The table of a bandsaw tilts up to 45 degrees, and the user reads the angle at the back, from a scale on the table's trunnion. A fixed mark is needed beside that scale.

- Datum: midway between two M5 threads, 14 mm apart in x, in the flat top of a casting. z is up and y runs back.
- The table tilts about an axis along y, at x -23, z 100.
- The trunnion's rear face, with the scale, is at y 13. It must not be touched.
- The scale lies between 60 and 80 mm from the tilt axis.
- The casting's top is free for 17 mm to each side, and from y -18 to 30.
- No load but a careless hand; wood dust and damp air.
- 400 a year.

A small angle bracket puts a mark where the scale is. It is 1.5 mm S235, laser cut, bent once and zinc plated against damp.

The foot is 28 mm wide and 24 mm long, with two slots for the M5 screws, 5.5 mm wide and 8.5 mm long in x. They let the mark move 1.75 mm each way, or 1.45 degrees, before the screws are tightened. Round 5.5 mm holes would give only 0.25 mm, or 0.2 degrees. That is too little to be sure of setting it to zero: at an ordinary 0.2 mm each, the places of the threads and of the bracket's holes can already put the mark 0.4 mm off, and the scale's own error comes on top. At either end of the slots the foot reaches 15.75 mm to one side, within the 17 mm that are free.

The upright part stands with its front face at y 14.5, so it passes 1.5 mm behind the trunnion. That is close enough to read without much error from the viewing angle.

Its top edge slopes from 32 mm high on the left to 18 mm on the right. The high left corner is the mark, and lies 69 mm from the tilt axis, in the middle of the scale. Being as wide as the foot, the upright stands up to a knock.

The part in OpenSCAD (millimetres):

```openscad
// Tilt pointer.

$fn = 96;

eps = 0.01;

width = 28;
thickness = 1.5;
front = -8;
back = 16;
height = 34;

// Bend
outer_r = 3;
inner_r = 1.5;

// Top edge, from left to right
top_left = 32;
top_right = 18;

slot_length = 8.5;
slot_width = 5.5;
slot_x = 7;

function arc(center, r, from, to, steps = $fn / 4) =
    [for (i = [0 : steps])
        let (a = from + (to - from) * i / steps)
        center + r * [cos(a), sin(a)]];

module slot(length, d) {
    hull()
        for (x = [-1, 1] * (length - d) / 2)
            translate([x, 0])
                circle(d = d);
}

// Bent sheet, 1.5 thick
module sheet() {
    inner_y = back - thickness;

    translate([-width / 2, 0, 0])
        rotate([90, 0, 90])
            linear_extrude(width)
                polygon(concat(
                    [[front, 0]],
                    arc([back - outer_r, outer_r], outer_r, -90, 0),
                    [[back, height], [inner_y, height]],
                    arc([inner_y - inner_r, thickness + inner_r], inner_r, 0, -90),
                    [[front, thickness]]
                ));
}

// Sloping top edge
module slope() {
    run = eps * width / (top_left - top_right);

    translate([0, back + eps, 0])
        rotate([90, 0, 0])
            linear_extrude(thickness + 2 * eps)
                polygon([
                    [-width / 2 - run, height + eps],
                    [-width / 2 - run, top_left + eps],
                    [width / 2 + run, top_right - eps],
                    [width / 2 + run, height + eps]
                ]);
}

// Screw slots in the foot, to set the mark to zero
module slots() {
    for (x = [-slot_x, slot_x])
        translate([x, 0, -eps])
            linear_extrude(thickness + 2 * eps)
                slot(slot_length, slot_width);
}

difference() {
    sheet();
    slope();
    slots();
}
```
